Background: a low transporter has removable covers along its sides. This one covers half a side below the scanner slot and carries a stop button and a radio aerial. On one side the battery comes out behind it.

Positions are from mid-length and the floor.

- Height available: 40 to 290 mm; neighbours at 0 and 2,365 mm, joints 2 mm
- Posts with M5 threads at 12, 1,326 and 2,353 mm, 93 and 246 mm high
- Stop button's dish at 1,720, 193 mm: cup 106 mm, four M3 screws on a 120 mm circle
- Aerial cover at 694, 178 mm: two 2.2 mm tapping screws 66 mm above and below, and an 8.5 mm bush for its lead
- Bumper lead at 40, 62 mm, in a bush 8.5 mm across
- One person must be able to take it off
- 60 a year; press brake 1,250 mm long

One person has to lift this cover away, so weight and screw count matter. A 2 mm DC01 sheet of 2,363 × 245 weighs about 9 kg, some 15 with stiffening angles and fittings, and comes off with six M5 screws, through 5.5 mm holes.

It is too long for the brake, so it is a plain flat blank from the laser. Stiffening angles can be spot-welded behind its top edge before powder coating.

In height it runs from 45 to 290. Each end stops 1 mm short of the joint's middle.

The other openings follow the fittings. A 107 mm hole takes the dish's 106 mm cup, with four 3.4 mm holes round it. The aerial needs two 2.4 mm screw holes and an 8.5 mm hole for its bush. The bumper's lead passes a 10 mm hole, which leaves room round its bush when the cover is put back.

The model, in CadQuery:

```python
"""Side skirt."""

import cadquery as cq

HALF_L = 2600
SKIN, SEAM_GAP, SEAM_BACK = 2, 2, 235
SEAM_Y = HALF_L - SEAM_BACK
SKIRT_Z = (45, 290)
SEAM_SCREW, SKIRT_ROWS, SKIRT_MID_SCREW = 12, (93, 246), 1326
BUMPER_Z = 62
BUMPER_LEAD = 40
STOP_Y, STOP_Z = 1720, 193
DISH_CUP = 106
DISH_PCD = 120
PAD_AT = (694, 178)
PAD_SCREW = 66
LEAD_HOLE = 8.5
CLEAR = {2.2: 2.4, 3: 3.4, 4: 4.5, 5: 5.5, 6: 6.6, 8: 9, 10: 11, 12: 13.5, 16: 17.5}  # ISO 273 medium
BOTH = (-1, 1)

SIDE_SPAN = (SEAM_GAP / 2, SEAM_Y - SEAM_GAP / 2)
SIDE_COLUMNS = (SEAM_SCREW, SKIRT_MID_SCREW, SEAM_Y - SEAM_SCREW)
PAD_SCREWS = [(PAD_AT[0], PAD_AT[1] + side * PAD_SCREW) for side in BOTH]

skirt = (
    cq.Workplane("XY")
    .moveTo(sum(SIDE_SPAN) / 2, sum(SKIRT_Z) / 2)
    .rect(SIDE_SPAN[1] - SIDE_SPAN[0], SKIRT_Z[1] - SKIRT_Z[0])
    .pushPoints([(u, z) for u in SIDE_COLUMNS for z in SKIRT_ROWS])
    .circle(CLEAR[5] / 2)
    .pushPoints(PAD_SCREWS)
    .circle(CLEAR[2.2] / 2)
    .pushPoints([PAD_AT])
    .circle(LEAD_HOLE / 2)  # for the aerial's lead
    .pushPoints([(BUMPER_LEAD, BUMPER_Z)])
    .circle((LEAD_HOLE + 1.5) / 2)  # round the bush of the bumper's lead
    .center(STOP_Y, STOP_Z)
    .circle((DISH_CUP + 1) / 2)
    .polarArray(DISH_PCD / 2, 0, 360, 4)
    .circle(CLEAR[3] / 2)
    .extrude(SKIN)
)

result = skirt
```
